- Seats the single bearing of a small rotary table on top of its aluminium housing.
- Datum: the bearing's lower face, z up.
- Bearing: crossed roller, 65 mm outside, 10 high. Only its outer ring may be touched, outside 57 mm diameter. A 52 mm nut turns directly below it.
- Housing: bore 80 mm, open from z 6 down to z −3; top face at z 6, 103 mm across, with eight M2.5 threads on a 93 mm circle.
- A clamping cap 84 mm across presses on the bearing from above. Its flange comes down to z 14.3 and its top is at z 24. It needs four M2.5 threads on a 74 mm circle.
- Crash load through the bearing: 2.2 kN sideways with 140 N m of tilt.
- Rooms at 15 to 30 °C, wiped down often.
- 40 a year.

The bearing's seat must stay close when the room warms. From 20 to 30 °C a 65 mm aluminium seat opens about 7.5 µm more than the steel bearing, and stainless steel about 3.4 µm. So the ring is turned from 303, which also stands wiping without a coating.

Bearing seat (65 H7), locating spigot and underside are concentric features of one turned piece. The spigot is 79.96 mm in the 80 mm bore and stops 0.5 mm above its floor, so the ring rests on the housing's top face. A shoulder 2.5 mm thick, bored to 57 mm, carries only the outer ring and clears the nut.

The tilt puts 2 x 140 / (8 x 0.0465) = 750 N on the worst of eight M2.5 screws, which hold about 2 kN each in A4-80. Their heads are sunk 3 mm. A recess of 84.6 mm takes the cap, with its threads 6 mm deep in the floor.

CAD program (FreeCAD, mm):

```python
"""Top ring. z = 0 is the rotary table's underside; the bearing's lower face, the brief's datum, is at z = 64.5."""

import math

import FreeCAD as App
import Part
from FreeCAD import Vector

PITCH = {2: 0.4, 2.5: 0.45, 3: 0.5, 4: 0.7, 5: 0.8, 6: 1}  # ISO metric coarse
CLEAR = {2: 2.4, 2.5: 2.9, 3: 3.4, 4: 4.5, 5: 5.5, 6: 6.6}  # ISO 273
SINK = {2: 4.3, 2.5: 5, 3: 6, 4: 8, 5: 9.5, 6: 11}
LEAD_IN = 0.5
NECK_TOP = 70.5
RING_R, RING_TOP, RING_BOLT_R, RING_ANGLE, RING_SEAT = 52, 88.5, 46.5, 10, 85.5
RETAINER_R = 42
RETAINER_BOLT_R = 37
RETAINER_Z = 78.5
SPIGOT_R = 40
SPIGOT_Z = 62
FIT = 0.02
BEARING_OUT = 32.5
BEARING_Z = 64.5
RACE_R = 28.5


def circle(radius, count, z, start=0):
    angles = [math.radians(start + 360 * k / count) for k in range(count)]
    return [Vector(radius * math.cos(a), radius * math.sin(a), z) for a in angles]


def sunk(places, depth):
    return [place - Vector(0, 0, depth) for place in places]


def drilled(shape, places, diameter, depth):
    return shape.cut([Part.makeCylinder(diameter / 2, depth, place) for place in sunk(places, depth)])


def tapped(shape, places, size, depth):
    """Blind threads, drilled two pitches deeper."""
    shape = drilled(shape, places, size, depth)
    return drilled(shape, places, size - PITCH[size], depth + 2 * PITCH[size])


def counterbored(shape, seats, size, below, above):
    shape = drilled(shape, seats, CLEAR[size], below)
    return drilled(shape, sunk(seats, -above), SINK[size], above)


def turned(corners):
    points = [Vector(r, 0, z) for r, z in corners]
    profile = Part.Face(Part.makePolygon(points + points[:1]))
    return profile.revolve(Vector(0, 0, 0), Vector(0, 0, 1), 360)


spigot, recess = SPIGOT_R - FIT, RETAINER_R + 0.3
ring = turned([(RACE_R, SPIGOT_Z), (spigot - LEAD_IN, SPIGOT_Z), (spigot, SPIGOT_Z + LEAD_IN), (spigot, NECK_TOP), (RING_R, NECK_TOP),
               (RING_R, RING_TOP - LEAD_IN), (RING_R - LEAD_IN, RING_TOP), (recess, RING_TOP), (recess, RETAINER_Z),
               (BEARING_OUT + LEAD_IN, RETAINER_Z), (BEARING_OUT, RETAINER_Z - LEAD_IN), (BEARING_OUT, BEARING_Z), (RACE_R, BEARING_Z)])
ring = counterbored(ring, circle(RING_BOLT_R, 8, RING_SEAT, RING_ANGLE), 2.5, RING_SEAT - NECK_TOP, RING_TOP - RING_SEAT)
ring = tapped(ring, circle(RETAINER_BOLT_R, 4, RETAINER_Z, 45), 2.5, 6)

result = ring
Part.show(result)
```
